We need a bracket that hangs a 25 mm gearmotor under the side rail of a walking robot, the same piece for left and right. With the motor's axis as datum, the rail offers two 4.1 mm holes 20 mm above it and 8 mm to each side; the motor's face lies flush with the rail's outer face and has a pilot 7 mm wide and 2.5 mm long and two M3 holes, 6 mm deep and 17 mm apart, on a line 30 degrees from the horizontal. The motor can stall at 0.5 N m, the crank then bears up to 62 N at 35 mm outside the rail's face, its hub turns 12 mm outside that face, and 20,000 brackets a year are wanted.

Motor face and rail face are flush, so a flat plate does the job without a bend. It is blanked and pierced from 3 mm 6061-T6.

At the rail's two holes the plate is 24 mm wide, or 15.8 mm between and beside the holes. The crank's load gives 62 x 35 = 2,170 N mm there, over 15.8 x 3² / 6 = 23.7 mm³: 92 MPa. Stall torque puts 500 / 16 = 31 N on each rail screw.

Below, the plate is a 20 mm radius disc, cut off 15 mm under the axis. A 7.1 mm hole centres the motor's pilot. The M3 screws sit at the inner ends of radial slots, in 90 degree countersinks that stop them from sliding outwards; an M3 x 8 then has 5 mm in the motor. The countersinks and all four 4.1 mm holes, the rail's two and the two at the sides, are drilled in a jig after blanking: each hole has only 1.95 mm of plate left beside it, and piercing would bulge so narrow an edge.

The part in build123d (millimetres):

```python
"""Motor bracket."""

import math
from build123d import *

NEAR, FAR = -1, 1
SIDES = (NEAR, FAR)
HUNG = (Align.CENTER, Align.CENTER, Align.MAX)
GRID = 8
KIT_HOLE = 4.1  # passes an M4 screw
MOTOR_DROP = 20  # below the rail's holes
BRACKET_T, BRACKET_R, BRACKET_TAB_W, BRACKET_TAB_H, BRACKET_CORNER, BRACKET_NECK_R = 3, 20, 24, 4.5, 3, 8
BRACKET_CHIN, BRACKET_CHIN_R = 15, 10  # the lobe is cut short below the motor
BRACKET_PILOT, BRACKET_M3_HOLE, BRACKET_SLOT_END, BRACKET_SLOT_ANGLE, M3_SINK_D = 7.1, 3.2, 13, 30, 6.8
MOTOR_HOLES = 17


def polar(r, angle):
    return r * math.cos(math.radians(angle)), r * math.sin(math.radians(angle))


BRACKET_NECK_Y = math.sqrt(BRACKET_R**2 - (BRACKET_TAB_W / 2) ** 2)
BRACKET_SLOTS = [q + s * BRACKET_SLOT_ANGLE for q in (0, 180) for s in SIDES]
BRACKET_SINKS = [polar(MOTOR_HOLES / 2, a + q) for a in (BRACKET_SLOT_ANGLE, 90) for q in (0, 180)]
BRACKET_BOLTS = [(s * GRID, MOTOR_DROP) for s in SIDES]
BRACKET_SIDE_HOLES = [(s * 2 * GRID, 0) for s in SIDES]
BRACKET_M3_HOLES = [(0, 2 * GRID), (0, MOTOR_HOLES / 2), (0, -MOTOR_HOLES / 2)]


def bracket_outline():
    with BuildSketch() as outline:
        Circle(BRACKET_R)
        Rectangle(BRACKET_TAB_W, MOTOR_DROP + BRACKET_TAB_H, align=(Align.CENTER, Align.MIN))
        split(bisect_by=Plane.XZ.offset(BRACKET_CHIN), keep=Keep.BOTTOM)
        fillet(outline.vertices().group_by(Axis.Y)[0], BRACKET_CHIN_R)
        fillet([v for v in outline.vertices() if abs(v.Y - BRACKET_NECK_Y) < 0.01], BRACKET_NECK_R)
        fillet(outline.vertices().group_by(Axis.Y)[-1], BRACKET_CORNER)
    return outline.sketch


with BuildPart() as bracket:
    extrude(bracket_outline(), amount=BRACKET_T)
    with BuildSketch():
        Circle(BRACKET_PILOT / 2)
        for angle in BRACKET_SLOTS:
            with Locations(polar((MOTOR_HOLES / 2 + BRACKET_SLOT_END) / 2, angle)):
                SlotCenterToCenter(BRACKET_SLOT_END - MOTOR_HOLES / 2, BRACKET_M3_HOLE, rotation=angle)
        with Locations(BRACKET_BOLTS + BRACKET_SIDE_HOLES):
            Circle(KIT_HOLE / 2)
        with Locations(BRACKET_M3_HOLES):
            Circle(BRACKET_M3_HOLE / 2)
    extrude(amount=BRACKET_T, mode=Mode.SUBTRACT)
    with Locations([(x, y, BRACKET_T) for x, y in BRACKET_SINKS]):
        Cone(0, M3_SINK_D / 2, M3_SINK_D / 2, align=HUNG, mode=Mode.SUBTRACT)

result = bracket.part
```
